A coil spring presses each drive wheel of a delivery robot to the floor. This part holds the spring's end and sets its preload; the same part serves top and bottom, 160 a year.
- Spring: 32 outside, 2.8 wire, closed ends, 2.28 N/mm, up to 170 N. Its lower end tilts 5.7° each way with the arm.
- Bottom: screws down tight into an M10 thread through 26 mm of aluminium.
- Top: screws up into an M10 nut welded on a 4 mm plate. The nut stands 6.9 above the plate, and a 5 mm lock nut goes on it. At the nominal preload the seat's back is 9 mm below the plate.
- The preload is set from above the plate, with the spring in place and hand tools only.

At the top the stud has to pass 9 mm of gap, 4 of plate, 6.9 of nut and 5 of lock nut: 24.9 mm. I make it 30, so its end stands 5 mm clear, and a slot 2 wide and 2.5 deep there takes a screwdriver while the lock nut is loose. One turn moves the seat 1.5 mm and changes the spring by 3.4 N, fine enough to match two wheels.

The spring's bore is 32 − 5.6 = 26.4 mm. A 26 mm spigot, 8 long with a chamfered rim, centres it and keeps it on while the arm tilts. The flange is 34 × 3, a little wider than the spring.

Under the flange the thread ends in a relief of 7.8 × 4, so that the bottom seat can pull down flat. All of this is round, so C45 bar is turned, threaded and parted off in one chucking; only the slot is milled. Zinc plating keeps the thread turning.

The part in CadQuery (millimetres):

```python
"""Spring seat. Its slotted stud sets the preload."""

import cadquery as cq

M10 = 10
SEAT_D, SEAT_T, SEAT_SPIGOT, SEAT_STUD, SEAT_RELIEF, SEAT_SLOT = 34, 3, (26, 8), 30, (7.8, 4), (2, 2.5)

spigot = SEAT_SPIGOT[0] / 2
seat = (
    cq.Workplane("XZ")
    .polyline([
        (0, SEAT_T + SEAT_SPIGOT[1]),
        (spigot - 1, SEAT_T + SEAT_SPIGOT[1]),
        (spigot, SEAT_T + SEAT_SPIGOT[1] - 1),
        (spigot, SEAT_T),
        (SEAT_D / 2, SEAT_T),
        (SEAT_D / 2, 0),
        (SEAT_RELIEF[0] / 2, 0),
        (SEAT_RELIEF[0] / 2, -SEAT_RELIEF[1]),
        (M10 / 2, -SEAT_RELIEF[1]),
        (M10 / 2, 1 - SEAT_STUD),
        (M10 / 2 - 1, -SEAT_STUD),
        (0, -SEAT_STUD),
    ])
    .close()
    .revolve(360, (0, 0, 0), (0, 1, 0))
)
slot = (
    cq.Workplane("XY", origin=(0, 0, -SEAT_STUD))
    .box(2 * M10, SEAT_SLOT[0], SEAT_SLOT[1], centered=(True, True, False))
)

result = seat.cut(slot)
```
